A finger's middle joint on our rehabilitation glove is driven by air from a soft actuator on its back. Design that actuator.

It spans two rigid blocks. Their facing ends are 29 mm apart along the actuator's axis and turned 35° to each other when the hand rests. In each block sits a barb, 4.8 mm long from its shoulder to the block's face: 10.0 mm shank, 10.6 mm crest, 3 mm from the shoulder. Round it, 3 mm inside the face, a rib of 11.4 mm bore clamps whatever is pushed on. The joint turns from 0 to 90° about a line 8 mm below the axis. Stay within 10 mm of the axis, and within 8 mm on the finger's side, where the glove's cloth lies.

Air runs from -80 to +150 kPa. At 130 kPa and 64° we need 0.062 N m of closing torque; vacuum must open the finger again. It sees sweat and a few hundred strokes a day. We use 40,000 a year.

It has to push, pull and bend, so it is a bellows: ten folds, 16 mm over the crests and 11.1 mm at the roots. It pushes like a 12.95 mm piston, 17.1 N at 130 kPa. From rest to 64° the stroke costs an estimated 2.1 N/mm × 4.05 mm = 8.5 N, which leaves 8.6 N × 8 mm = 0.069 N m, or 0.068 with the joint's axis up to 10° askew.

The 35° rest curve is moulded in. From a straight shape the same grasp would cost 18.8 N, more than the air gives.

Polyether TPU of 92 Shore A resists sweat. The wall is 0.6 mm, with crests rounded to 0.85 mm; fatigue life is still to be tested. Blowing wouldn't size the necks, so the piece is injection moulded on a core and stretched off it by just under half. The necks have a 9.9 mm bore and a 0.8 mm wall. The barb stretches them 7%, which seals with about 0.4 MPa. Both ends are alike and round, so the curve can be turned to follow the finger.

The part in CadQuery (millimetres):

```python
"""Long bellows."""

import math
import cadquery as cq

CREST_D, ROOT_D, FOLDS, CREST_R = 16, 11.1, 10, 0.85
BELLOWS_WALL, ROOT_R = 0.6, 0.3
NECK_BORE, NECK_WALL, NECK_L = ROOT_D - 2 * BELLOWS_WALL, 0.8, 4.8  # necks and roots stretch by just under a half as the moulding is stripped off its core
LENGTH, ANGLE = 29, 35


def bow(radius, angle):
    """The move along an arc that sets out along y and curves down."""
    return cq.Location((0, 0, -radius), (1, 0, 0), -angle) * cq.Location((0, 0, radius))


def on_bellows(run):
    """The place at a distance from the first fold of a bellows, whose origin is its middle."""
    return bow(LENGTH / math.radians(ANGLE), ANGLE * (run / LENGTH - 0.5))


def bellows_skin(inside=False, beyond=0):
    """The outside of a bellows, or its air: round crests and roots along the curve, and straight flanks between them. beyond lengthens the two necks."""
    wall, neck = BELLOWS_WALL if inside else 0, NECK_BORE / 2 + (0 if inside else NECK_WALL)
    step, crest, root = LENGTH / FOLDS / 2, CREST_D / 2 - CREST_R, ROOT_D / 2 + ROOT_R
    flank = math.atan2(step, root - crest) - math.acos((CREST_R + ROOT_R) / math.hypot(step, root - crest))

    def ring(centre, radius, start=-flank, end=flank, below=(), above=()):
        """The faces of one round, with the points where its profile begins and ends."""
        first, middle, last = (
            (centre + radius * math.cos(a), abs(radius) * math.sin(a)) for a in (start, (start + end) / 2, end)
        )
        low, high = [*below, first], [last, *above]
        faces = (
            cq.Workplane("XY")
            .polyline([(0, low[0][1]), *low])
            .threePointArc(middle, last)
            .polyline([*above, (0, high[-1][1])], includeCurrent=True)
            .close()
            .revolve(360, (0, 0), (0, 1))
            .faces("not %PLANE")
            .vals()
        )
        return faces, low[0], high[-1]

    def rim(k, point):
        plane = cq.Plane(origin=(0, point[1], 0), xDir=(1, 0, 0), normal=(0, 1, 0))
        return cq.Edge.makeCircle(point[0]).moved(on_bellows(k * step) * cq.Location(plane))

    rings = [
        ring(neck + ROOT_R + wall, -ROOT_R - wall, start=0, below=[(neck, -NECK_L - beyond)]),
        *(ring(crest, CREST_R - wall) if k % 2 else ring(root, -ROOT_R - wall) for k in range(1, 2 * FOLDS)),
        ring(neck + ROOT_R + wall, -ROOT_R - wall, end=0, above=[(neck, NECK_L + beyond)]),
    ]
    rounds = [face.moved(on_bellows(k * step)) for k, (faces, _, _) in enumerate(rings) for face in faces]
    first, *rims, last = [rim(k, point) for k, (_, low, high) in enumerate(rings) for point in (low, high)]
    flanks = [cq.Face.makeRuledSurface(a, b) for a, b in zip(rims[::2], rims[1::2])]
    ends = [cq.Face.makeFromWires(cq.Wire.assembleEdges([edge])) for edge in (first, last)]
    return cq.Solid.makeSolid(cq.Shell.makeShell([*rounds, *flanks, *ends]))


outside, air = bellows_skin(), bellows_skin(inside=True, beyond=1)

result = cq.Workplane(obj=outside).cut(cq.Workplane(obj=air))
```
